A robot's switch gear is fitted out on the bench and lowered into the hull as one unit, through an opening 360 mm wide, which a cross tube bounds 19 mm ahead of the front rail's screw line and the hull's rim 208 mm behind that line, onto two cross rails with M5 threads 190 mm apart and 108 mm either side of the centreline. Taking the front rail's screw line and the centreline as datum (back, left as seen from the front), M4 screws hold six units, each by two holes in line front to back: fuse (56, -155) ±37, contactor (140, -125) ±32, bus bar (78, -55) ±46, converter (128, 22) ±44, precharge relay (50, -108) ±28 and brake chopper (48, 52) ±28. A 100 × 70 mm circuit board stands on four press-in standoffs for 4.2 mm holes, at (68, 115) ±45, ±30; everything weighs about 1 kg, the rear wall is 226 mm back, a battery tray ends 55 mm ahead, and 100 are needed a year.

Nobody can hold nuts under this plate once it is in the hull, so the plate itself has to carry the threads. Sheet of 4.76 mm 6061-T6 gives an M4 screw more than one diameter of thread, stays flat over 190 mm between the rails, and spreads the converter's heat.

The outline is 215 × 346 mm with 5 mm corners. It runs 12 mm ahead of the front screw line and 13 mm behind the rear one, short of tray and wall, and passes the opening with 7 mm to spare on each side, 7 mm at the tube and 5 mm at the rear rim.

Outline and the four 5.5 mm rail holes are laser cut. The twelve M4 holes are drilled and tapped in a jig, and the four 4.2 mm standoff holes are drilled there too, because a press fit wants a rounder hole than the laser leaves.

The part in CadQuery (millimetres):

```python
"""Control plate. x runs back, with the front rail's screw line at 572; y runs left from the centreline, as seen from the front; z runs up from the rails."""

import cadquery as cq

PLATE_T = 4.76
CLEAR = {3: 3.4, 4: 4.5, 5: 5.5, 6: 6.6, 8: 9, 10: 11, 16: 17}
STANDOFF_D = 4.2
RAIL_Y = 108
CONTROL_PLATE, CONTROL_PLATE_SCREWS = (560, 775, 173), (572, 762)
EQUIPMENT = {"Fuse": (628, -155, 37), "Contactor": (712, -125, 32), "Bus bar": (650, -55, 46), "Converter": (700, 22, 44),
             "Precharge relay": (622, -108, 28), "Brake chopper": (620, 52, 28)}  # x, y, screws
BOARD_AT = (640, 115)
BOARD_SCREWS = (45, 30)


def corners(x, y):
    return [(a * x, b * y) for a, b in ((1, 1), (-1, 1), (-1, -1), (1, -1))]


EQUIPMENT_HOLES = [(x + way * half, y) for x, y, half in EQUIPMENT.values() for way in (-1, 1)]
BOARD_HOLES = [(BOARD_AT[0] + x, BOARD_AT[1] + y) for x, y in corners(*BOARD_SCREWS)]


def shelf(size, screws, thickness):
    x0, x1, half = size
    return (
        cq.Workplane("XY")
        .box(x1 - x0, 2 * half, thickness, centered=(True, True, False))
        .edges("|Z")
        .fillet(5)
        .translate(((x0 + x1) / 2, 0, 0))
        .faces(">Z")
        .workplane(origin=(0, 0, thickness))
        .pushPoints([(x, side * RAIL_Y) for x in screws for side in (-1, 1)])
        .hole(CLEAR[5])
    )


result = (
    shelf(CONTROL_PLATE, CONTROL_PLATE_SCREWS, PLATE_T)
    .faces(">Z")
    .workplane(origin=(0, 0, PLATE_T))
    .pushPoints(EQUIPMENT_HOLES)
    .hole(4)
    .faces(">Z")
    .workplane(origin=(0, 0, PLATE_T))
    .pushPoints(BOARD_HOLES)
    .hole(STANDOFF_D)
)
```
